- Links a robot's crank to the rod that lifts its forearm.
- Datum: middle plane of the rod's eye, measured along the pin.
- Eye: spherical bearing with a 25 mm bore, its ball from −10 to +10. The ball's end face is 29 mm across, and the eye round it opens to 38 mm.
- Spacer ring: +10 to +17.
- Crank: +17 to +42, with a reamed 25 mm hole. It holds the pin on this side only.
- Beyond the crank: a loose end disc, 32 mm across and 5 thick, with an 11 mm hole.
- Worst rod force 26.7 kN, in both directions. The ball must not turn on the pin.
- One per robot, 150 a year.

The pin is a cantilever: the force acts 17 mm from the crank's face. 26.7 kN × 17 mm is 454 N m, which gives 297 MPa in a 25 mm shank. Tempered 42CrMo4 bears that; mild steel would bend. The pin is turned from tempered bar and blackened.

The shank is 24.97 mm, to slide into ball and crank. It is 50.5 mm long where the stack measures 52, so the end disc bears on the crank and a screw clamps ball, spacer and crank together. The ball then can't turn on the pin.

The head is 32 mm across and 6 thick. It covers the ball's face and stays inside the eye's 38 mm opening, so the rod swings freely. The M10 thread for the screw, with its drilled end, stops 1 mm short of the section where bending is greatest.

CAD program (CadQuery, mm):

```python
"""Crank pin. z = 0 is the head's underside, at -10 from the middle plane of the rod's eye; z runs away from the crank, against the brief's count."""

import cadquery as cq

PITCH = 1.5
TAP_DRILL = 8.5
FIT = 0.03  # comes off every shaft, pin and spigot that slides into a bore

PIN_D, PIN_HEAD, PIN_SCREW = 25, (32, 6), 10
J3_FACE = 17
CRANK_T = 25
ROD_BOX = (30, 20, 3)
ROD_HALF = ROD_BOX[1] / 2
FORK_PLAY = 1  # this and 0.5 more come off the shank's length

CRANK_GRIP = ROD_HALF + J3_FACE + CRANK_T

# The shank stops short of the stack, so that the end disc clamps it.
shank_d = PIN_D - FIT
shank_length = CRANK_GRIP - FORK_PLAY - 0.5
edge = 1
shoulder = (PIN_HEAD[0] - shank_d) / 2

shank = (
    cq.Workplane("XY", origin=(0, 0, -shank_length))
    .circle(shank_d / 2)
    .extrude(shank_length)
    .faces("<Z")
    .chamfer(edge)
)

head = (
    cq.Workplane("XY")
    .circle(PIN_HEAD[0] / 2)
    .extrude(PIN_HEAD[1])
    .faces(">Z")
    .chamfer(edge)
    .faces("<Z")
    .chamfer(min(edge, shoulder / 4))
)

# Threaded to depth; in a blind hole the tap drill goes three pitches further.
depth = 18
result = (
    head.union(shank)
    .faces("<Z")
    .workplane(origin=(0, 0, -shank_length))
    .cboreHole(TAP_DRILL, PIN_SCREW, depth, depth + 3 * PITCH)
)
```
